This is the trunnion on which the leaning post of a standing aid swings, one on each side. It goes in from outside and must come out again for service.

Take the cheek's outer face as zero. The cheek is 10 mm thick with a 20 mm reamed bore, chamfered 0.5 mm at both ends, and has three M4 threads on a 33 mm circle. A flanged dry bush with a 20 mm bore starts at 10.5 mm depth and ends at 22 mm; nothing may stick out past that, because another post slides there. On the outside, a fixed plate passes 8 mm from the cheek's face.

The post swings through 22 degrees on every lift, with up to 1.85 kN across each pin. There is no grease, and some dust. Quantity: 200 a year.

A dry bush lives on a smooth, hard shaft, so the pin is C45, turned with grinding stock, induction hardened and ground to 19.97 mm. It is blackened.

It reaches 21 mm deep, 1 mm short of the bush's end. After the 1 mm chamfer, 9.5 mm of bush bears: 1,850 / (20 × 9.5) = 9.7 MPa. Bending at the cheek is slight, about 12 MPa, so wear decides the diameter's finish and strength doesn't matter much.

The flange is 44 mm across and 4 mm thick. Its three M4 screws are countersunk flush, which keeps 4 mm of air to the plate outside. The 33 mm circle plus a 9 mm screw head needs 42 mm, hence the diameter.

Under the flange the shank is relieved by 0.5 mm in radius, with a 0.8 mm fillet. The grinding wheel can run out there, and the flange seats flat.

The model, in build123d:

```python
"""Pivot pin. A trunnion; the flange bears on the cheek at z = 0, and passes the fixed plate outside by 4 with its screws flush."""

from math import cos, radians, sin
from build123d import *

PIVOT_D = 20
PIN_FLANGE_D, PIN_FLANGE_T, PIN_L, PIN_PLAY, PIN_PCD = 44, 4, 21, 0.03, 33
PIN_RELIEF = (3, 1.8)  # where it starts, and where it has its depth
PIN_SCREWS = [(PIN_PCD / 2 * cos(radians(a)), PIN_PCD / 2 * sin(radians(a))) for a in (0, 120, 240)]
CLEARANCE = {3: 3.4, 4: 4.5, 5: 5.5}


def rounded(corners):
    """A flat outline through (x, y) or (x, y, radius) corners."""
    with BuildSketch() as outline:
        Polygon(*[c[:2] for c in corners], align=None)
        for c in corners:
            if len(c) > 2:
                fillet(outline.vertices().sort_by_distance((*c[:2], 0))[0], c[2])
    face = outline.sketch.face()
    return face if face.normal_at().Z > 0 else -face


def section(corners):
    """Half a turned section, from (radius, z) corners."""
    return Plane.XZ * rounded(corners)


def countersunk(places, d):
    """Clearance holes for ISO 10642 screws, through one wall of the piece in hand."""
    with Locations(*places):
        CounterSinkHole(CLEARANCE[d] / 2, 1.12 * d, 10, 90)


r, flange = (PIVOT_D - PIN_PLAY) / 2, PIN_FLANGE_D / 2
with BuildPart() as pin:
    revolve(section([(0, -PIN_L), (r - 1, -PIN_L), (r, 1 - PIN_L), (r, -PIN_RELIEF[0]), (r - 0.5, -PIN_RELIEF[1]), (r - 0.5, 0, 0.8), (flange, 0), (flange, PIN_FLANGE_T - 0.5), (flange - 0.5, PIN_FLANGE_T), (0, PIN_FLANGE_T)]), Axis.Z)
    countersunk([(*p, PIN_FLANGE_T) for p in PIN_SCREWS], 4)

result = pin.part
```
